In a delta robot's rod joints a steel ball runs in an open metal socket. This is the bearing surface between them. The datum is the ball's centre; the axis is the socket's opening, square to the rod.

- Ball: 12 mm across, hardened and polished, on a 7 mm neck that swings up to 40.3° from the axis.
- Socket pocket: 15 across and 7 deep from the datum, with a 2 mm floor radius.
- Up to 450 N along the rod, square to the axis. A spring presses ball and socket together with 50 N along the neck.
- In a collision the ball must come out unharmed, and snap in again by hand.
- No grease: goods pass below.
- Worn liners are changed on site.
- 2,400 a year.

Acetal slides dry on polished steel and is springy enough to snap. Spread over half the ball's disc, π × 6² / 2 = 57 mm², the rod's 450 N would press with only 7.9 MPa, but the round seat would then push the ball out with 450 N too. The spring pulls along the neck, so at full swing it holds only 50 × cos 40.3° = 38 N along the axis, and the load gathers at the seat's edge. Leaving out friction and the lip, it bears on a strip h deep, 12 × h in area, whose outward push acts on π × h² / 2. These are as 450 to 38 when h is 0.65 mm, so the strip has 7.8 mm² and the pressure is about 58 MPa. Acetal yields at about 65 MPa, so the edge isn't crushed, but it has little to spare and wears first; how long a liner lasts is to be tested.

The body is 15.09 across for a light press in the pocket. That closes most of the 0.14 mm of play that the seat is turned with.

A lip reaches 1.4 mm past the ball's centre, where the opening is 11.8 across, so a 12 mm ball has to stretch it. It can't be higher: the ball's neck meets its edge at 41°. The lip is 13.4 outside and stands free of the pocket. With under 1 mm of wall it gives way at an estimated 55 N, to be tested.

A 5 mm hole through the floor takes an M6 screw, which cuts its own thread, bears on the pocket's floor and jacks the worn liner out. Body and seat are round, so it is turned from rod.

The model, in build123d:

```python
"""Liner. Its lip reaches just past the ball's middle: it clicks on, and jumps off under overload. The spring holds it on its floor."""

from functools import cache
from build123d import *

GRIP = 0.09
BALL_D = 12
LINER_D, LINER_T, LINER_CORNER, LINER_HOLE, BALL_PLAY = 15, 7, 2, 5, 0.14  # pressing the liner in closes most of its play
LINER_LIP = (13.4, 0, 1.4)  # thin and unbacked, so that about 55 N click it over the ball, on or off


@cache
def barrel(diameter, start, end):
    """A cylinder on the z axis between two heights."""
    return Solid.make_cylinder(diameter / 2, abs(end - start), Plane.XY.offset(min(start, end)))


def cored(diameter, start, end, corner):
    """A solid cylinder along z with a rounded edge at its end."""
    with BuildPart() as part:
        add(barrel(diameter, start, end))
        fillet(rims(part, (diameter, end)), corner)
    return part.part


def circles(part, diameter):
    return part.edges().filter_by(GeomType.CIRCLE).filter_by(lambda edge: abs(2 * edge.radius - diameter) < 0.01)


def rims(part, *places):
    """The round edges (diameter, z) on the z axis."""
    return [edge for diameter, z in places for edge in circles(part, diameter) if (edge.arc_center - Vector(0, 0, z)).length < 0.01]


def liner_body(diameter):
    return cored(diameter, 0, -LINER_T, LINER_CORNER)


with BuildPart() as part:
    add([liner_body(LINER_D + GRIP), barrel(*LINER_LIP)])
    Sphere((BALL_D + BALL_PLAY) / 2, mode=Mode.SUBTRACT)
    add(barrel(LINER_HOLE, -LINER_T, 0), mode=Mode.SUBTRACT)  # an M6 screw driven in here jacks it out

result = part.part
```
